This earthed cover hides a ceiling outlet and carries a 1.9 kg lamp, within 240 x 80 mm and 35 mm of the ceiling. From its floor's centre, two M10 posts pass at (±75, 0) mm, and M3 fixing points lie at (±60, 18) for a driver 20 mm high on 4 mm standoffs, and at (-46, -17), (-46, -3), (34, -19), (50, -19), (-85, 24) and (-6, -1). It hangs on a ceiling bracket 189.8 mm long, spanning y = -27.5 to 33.5, whose deck reaches 4.5 mm below the ceiling; four M3 screws, already started, stand in the bracket's ends at y = ±18, 13 mm below the ceiling, and one person must hang the lamp on them before tightening; 50 N on an arm 375 mm out, with the lamp's weight, pulls one end down with 133 N, and 20,000 are needed a year.

Hanging the lamp on started screws calls for open slots. Each runs in from the rim, goes 6 mm sideways and ends in a notch 0.8 mm deep, so the cover rests on the screws before they are tightened. The 70 mm width leaves the bracket room for that shift.

The box is folded from 1 mm DC01 steel and nickel plated. It is 30 mm high and stops 1.5 mm short of the ceiling; with the driver on its standoffs, 2 mm remains under the bracket's deck.

The end walls stand 4 mm inside the 200 mm long walls, which hide the screw heads. The corners stay open by 0.3 mm, so the screws can draw the end walls tight against the bracket. Small reliefs keep the bends from tearing where they meet.

At 133 N each of two screws bears 67 N, about 22 MPa on 3 x 1 mm of wall. The floor has 10.3 mm post holes and 4.2 mm holes for clinched standoffs.

The model, in FreeCAD:

```python
"""Canopy. A folded box whose long walls run past the end walls and hide the screw heads."""

import FreeCAD as App
import Part
from FreeCAD import Vector

LAMP_HOLE = 10.3
M3 = 3
M3_CLEAR = 3.4
POST_PITCH = 150
CANOPY_L, CANOPY_H = 200, 30
CANOPY_W, CANOPY_T, END_INSET, CORNER_GAP, BEND_RELIEF, CEILING_GAP = 70, 1, 4, 0.3, 0.5, 1.5
END_X = CANOPY_L / 2 - END_INSET
HANG_DROP = 13
HANG_PITCH = 36
HANG_SHIFT = 6
HANG_LIFT = 1
DRIVER_Y = 18
EAR_X = 60
CLAMP_X = -46
CLAMP_Y = -10
CLAMP_PITCH = 14
BOX_X = 42
BOX_Y = -19
BOX_PITCH = 16
CANOPY_EARTH = (-85, 24)
EYELET_L = 6
TETHER_AT = (-EYELET_L, -1)  # the wire leaves over the lamp's centre of gravity
CLINCH_D = 4.2
DRIVER_SCREWS = [(s * EAR_X, DRIVER_Y) for s in (-1, 1)]
CLAMP_SCREWS = [(CLAMP_X, CLAMP_Y + s * CLAMP_PITCH / 2) for s in (-1, 1)]
BOX_SCREWS = [(BOX_X + s * BOX_PITCH / 2, BOX_Y) for s in (-1, 1)]
STANDOFFS = [*DRIVER_SCREWS, *CLAMP_SCREWS, *BOX_SCREWS, CANOPY_EARTH, TETHER_AT]

X, Y, Z = Vector(1, 0, 0), Vector(0, 1, 0), Vector(0, 0, 1)


def channel(span, height, t, r):
    """Section of a sheet folded to a U, its outside standing on y = 0."""
    x, corner = span / 2, r + t
    left, right = Vector(-x + corner, corner, 0), Vector(x - corner, corner, 0)
    return Part.Face(Part.Wire([
        Part.makeLine(Vector(-x, height, 0), Vector(-x, corner, 0)),
        Part.makeCircle(corner, left, Z, 180, 270),
        Part.makeLine(Vector(-x + corner, 0, 0), Vector(x - corner, 0, 0)),
        Part.makeCircle(corner, right, Z, 270, 360),
        Part.makeLine(Vector(x, corner, 0), Vector(x, height, 0)),
        Part.makeLine(Vector(x, height, 0), Vector(x - t, height, 0)),
        Part.makeLine(Vector(x - t, height, 0), Vector(x - t, corner, 0)),
        Part.makeCircle(r, right, Z, 270, 360),
        Part.makeLine(Vector(x - corner, t, 0), Vector(-x + corner, t, 0)),
        Part.makeCircle(r, left, Z, 180, 270),
        Part.makeLine(Vector(-x + t, corner, 0), Vector(-x + t, height, 0)),
        Part.makeLine(Vector(-x + t, height, 0), Vector(-x, height, 0)),
    ]))


def bayonet(y):
    """Outline (y, height over the canopy's rim) of the slot for the screw at y: notch, way across, flared mouth."""
    r, screw = M3_CLEAR / 2, CEILING_GAP - HANG_DROP
    entry, across, notch = y - HANG_SHIFT, screw - HANG_LIFT, screw + M3 / 2
    return [(y - r, notch), (y - r, across + r), (entry + r, across + r), (entry + r, 1 - HANG_SHIFT), (y + r, 1),
            (entry - r, 1), (entry - r, across - r), (y + r, across - r), (y + r, notch)]


t, bend = CANOPY_T, 2 * CANOPY_T
half_l = END_X - bend - BEND_RELIEF
half_w = CANOPY_W / 2 - bend - BEND_RELIEF

long_fold = channel(CANOPY_W, CANOPY_H, t, t).rotated(Vector(), X, 90).rotated(Vector(), Z, 90)
long_fold = long_fold.translated(X * -half_l).extrude(X * (2 * half_l))
end_fold = channel(2 * END_X, CANOPY_H, t, t).rotated(Vector(), X, 90)
end_fold = end_fold.translated(Y * -half_w).extrude(Y * (2 * half_w))

long_walls = [
    Part.makeBox(CANOPY_L, t, CANOPY_H - bend, Vector(-CANOPY_L / 2, s * (CANOPY_W - t) / 2 - t / 2, bend))
    for s in (-1, 1)
]
end_w = CANOPY_W - 2 * (t + CORNER_GAP)
end_walls = [
    Part.makeBox(t, end_w, CANOPY_H - bend, Vector(s * (END_X - t / 2) - t / 2, -end_w / 2, bend))
    for s in (-1, 1)
]
canopy = long_fold.multiFuse([end_fold, *long_walls, *end_walls]).removeSplitter()

for y in (-HANG_PITCH / 2, HANG_PITCH / 2):
    outline = [Vector(-CANOPY_L / 2, py, CANOPY_H + pz) for py, pz in bayonet(y)]
    slot = Part.Face(Part.makePolygon(outline + outline[:1])).extrude(X * CANOPY_L)
    canopy = canopy.cut(slot)

holes = [(s * POST_PITCH / 2, 0, LAMP_HOLE) for s in (-1, 1)]
holes += [(x, y, CLINCH_D) for x, y in STANDOFFS]
for x, y, d in holes:
    canopy = canopy.cut(Part.makeCylinder(d / 2, CANOPY_H + 1, Vector(x, y, -1)))

result = canopy.removeSplitter()
Part.show(result)
```
